Two of these supports hold a lever's shaft under the roof of a pallet truck's fork. Datum: the shaft's axis.

- The shaft is 20 mm in diameter and does not need to turn in the support.
- The fork's flat 5 mm roof is 53 mm above the axis. Pallets slide over it, so nothing may stand proud on top.
- The lever's hub ends 55 mm from the fork's centreline, and the fork's wall is at 89 mm.
- An 8 mm high bar is welded across under the roof, its front face 197 mm behind the axis.
- Load on each support: 6.8 kN rearward and 2.3 kN downward.
- The floor is 30 mm below the axis.
- The linkage must come out for service.
- 800 a year.

Screws through a thin roof are poor at taking 6.8 kN sideways, so I let the welded bar take it. The block runs back until its end face meets the bar, which makes it 220 mm long.

The push acts 49 mm below the bar and tries to tip the front away from the roof, and the 2.3 kN adds to that. Three M6 screws, spread over 190 mm, hold it. The front one sees about 3 kN. They are countersunk from above into threads in the block's top edge.

Laser-cut 15 mm S355 has room for those threads and gives the shaft 24 MPa of bearing pressure. The bore is reamed. An 18 mm radius round it leaves 8 mm of wall and stays 12 mm off the floor.

CAD program (OpenSCAD, mm):

```openscad
/*
Lever block, seen from the side: x runs rearward from the truck's front and y up from the floor.

The shaft's axis, from which the brief measures, is at LEVER_AT; z = 0 is the middle of the block's thickness.
*/

$fn = 96;

FORK_TOP = 88;
FORK_T = 5;
FORK_UNDER = FORK_TOP - FORK_T;
LEVER_SCREWS = [370, 465, 560];
LEVER_AT = [378, 30];
SHAFT_D = 20;
BLOCK_T = 15;
BLOCK_END = 15;
SCREW_D = 6;
SCREW_DEPTH = 13;
eps = 0.01;

front = LEVER_SCREWS[0] - BLOCK_END;
rear = LEVER_SCREWS[len(LEVER_SCREWS) - 1] + BLOCK_END;

module outline() {
    hull() {
        translate(LEVER_AT) circle(r = 18);
        translate([rear - 2, FORK_UNDER - 28]) circle(r = 2);
        translate([rear - 1, FORK_UNDER - 1]) circle(r = 1);
        translate([front + 1, FORK_UNDER - 1]) circle(r = 1);
    }
}

module pivot_block() {
    difference() {
        linear_extrude(height = BLOCK_T, center = true)
            difference() {
                outline();
                translate(LEVER_AT) circle(d = SHAFT_D);
            }

        // Blind screw holes, down from the fork's underside
        for (x = LEVER_SCREWS)
            translate([x, FORK_UNDER + eps, 0])
                rotate([90, 0, 0])
                    cylinder(d = SCREW_D, h = SCREW_DEPTH + eps);
    }
}

pivot_block();
```
